In a wrap-spring brake, this is the half that turns. Heights are from its underside. Below it, at -0.05, ends a fixed drum 7.6 mm across; the coil grips both, with two turns on this part. The coil is left-hand, of 0.4 mm square wire with a free bore of 7.3. Its top tang leaves the coil 270 degrees counter-clockwise from the drive key and turns inward to radius 2.9 at height 0.6 to 1.0, with an inside bend of 0.6. A pinion's hardened hub, 3.23 mm across and 1.95 long, comes down through the centre and must be fixed here. A loose wheel sits on this part at height 1.10; its roof is 0.8 thick, plus or minus 0.03, its bore 4.2, and its keyway gives a 1.2 mm key 35 degrees of free turn inside radius 4.1. The corners where the keyway meets the bore are rounded to 0.7. Torque is 204 N mm driving and 149 N mm holding. Make 1,500 a year.

The coil must run from drum to hub without a step, so the disc is 7.6 mm across too. It is 1.10 mm high, with a 0.2 mm chamfer on top over which the spring is twisted on.

A notch 1.1 mm wide takes the tang. The flank that pulls is rounded to 0.6 mm, like the inside of the wire's bend, so the wire is not bent over a corner. About 0.9 mm of metal remains between notch and bore.

On the disc stands a 4.16 mm boss, 0.85 mm high. It is 0.05 mm higher than the wheel's roof, so the pinion lands on the boss and leaves the wheel free. For that the boss's height must be held to plus or minus 0.015 mm: with the roof's 0.03, at least 0.005 mm is left. The key beside it reaches radius 3.6 and grows from both boss and disc; it takes about 70 N.

I turn the part from 42CrMo4 bar and mill the key and notch. The 3.2 mm bore gives 0.03 mm of interference on the pinion.

CAD program (OpenSCAD, mm):

```openscad
// Brake hub.

$fn = 96;
eps = 0.01;

SECOND_WHEEL_Z0 = 27.7;
SECOND_PINION_Z0 = 33.4;
SECOND_HUB_D = 3.2;
BORE_BREAK = 0.2;
END_PLAY = 0.05;
BRIDGE_TOP = 31.4;
SECOND_HUB_END = BRIDGE_TOP + END_PLAY;
HAT_ROOF = 0.8;
HAT_H = SECOND_PINION_Z0 - END_PLAY - SECOND_WHEEL_Z0;
DRUM_D = 7.6;
HUB_H = SECOND_PINION_Z0 - SECOND_HUB_END;
HUB_DISC = SECOND_WHEEL_Z0 + HAT_H - HAT_ROOF - SECOND_HUB_END;
// the wheel rocks on the hub's boss, under the ends of the pinion's teeth
WHEEL_BORE = 4.2;
WHEEL_PLAY = 0.04;
KEY_W = 1.2;
KEY_R = DRUM_D / 2 - BORE_BREAK;
KEY_FILLET = 0.6;
SPRING_WIRE = 0.4;
SPRING_TURNS = 9.75;
SPRING_R = (DRUM_D + SPRING_WIRE) / 2;
// both tangs' bend and straight end, and the hub's notch for the upper one
TANG_R = 0.8;
TANG_L = 0.4;
TANG_NOTCH = 1.1;
LOWER_TANG = 180;  // degrees from the key
UPPER_TANG = (LOWER_TANG - 360 * SPRING_TURNS) % 360;

// The brake hub's boss, with its key on +x.
module key_plan() {
    intersection() {
        circle(KEY_R);
        offset(r = -KEY_FILLET) offset(delta = KEY_FILLET) {
            translate([0, -KEY_W / 2]) square([DRUM_D, KEY_W]);
            circle((WHEEL_BORE - WHEEL_PLAY) / 2);
        }
    }
}

// What rounds the rim's corner with a notch flank at y; the disc lies on the given side (1 or -1) of the flank.
module corner_round(y, side, r) {
    cy = y + side * r;
    cx = sqrt(pow(DRUM_D / 2 - r, 2) - cy * cy);
    difference() {
        polygon([
            [cx, cy],
            [cx, y - side * eps],
            [DRUM_D, y - side * eps],
            [2 * cx, 2 * cy]
        ]);
        translate([cx, cy]) circle(r);
    }
}

// The brake hub's disc, with the notch whose rounded flank draws the upper tang.
module hub_plan() {
    flank = SPRING_WIRE / 2 - TANG_R;
    floor_x = SPRING_R - TANG_R - TANG_L - TANG_NOTCH / 2;
    difference() {
        circle(DRUM_D / 2);
        rotate(UPPER_TANG) {
            hull()
                for (x = [floor_x + TANG_NOTCH / 2, DRUM_D])
                    translate([x, flank - TANG_NOTCH / 2]) circle(TANG_NOTCH / 2);
            corner_round(flank, 1, TANG_R - SPRING_WIRE / 2);
            corner_round(flank - TANG_NOTCH, -1, BORE_BREAK);
        }
    }
}

module disc() {
    difference() {
        linear_extrude(HUB_DISC) hub_plan();
        // rim chamfer
        rotate_extrude()
            polygon([
                [KEY_R - eps, HUB_DISC + eps],
                [DRUM_D / 2 + eps, HUB_DISC - BORE_BREAK - eps],
                [DRUM_D / 2 + eps, HUB_DISC + eps]
            ]);
    }
}

module hub() {
    difference() {
        union() {
            disc();
            translate([0, 0, HUB_DISC - eps])
                linear_extrude(HUB_H - HUB_DISC + eps) key_plan();
        }
        // bore, countersunk at the top
        translate([0, 0, -eps])
            cylinder(h = HUB_H + 2 * eps, d = SECOND_HUB_D);
        translate([0, 0, HUB_H - BORE_BREAK])
            cylinder(h = BORE_BREAK + eps, r1 = SECOND_HUB_D / 2, r2 = SECOND_HUB_D / 2 + BORE_BREAK + eps);
    }
}

hub();
```
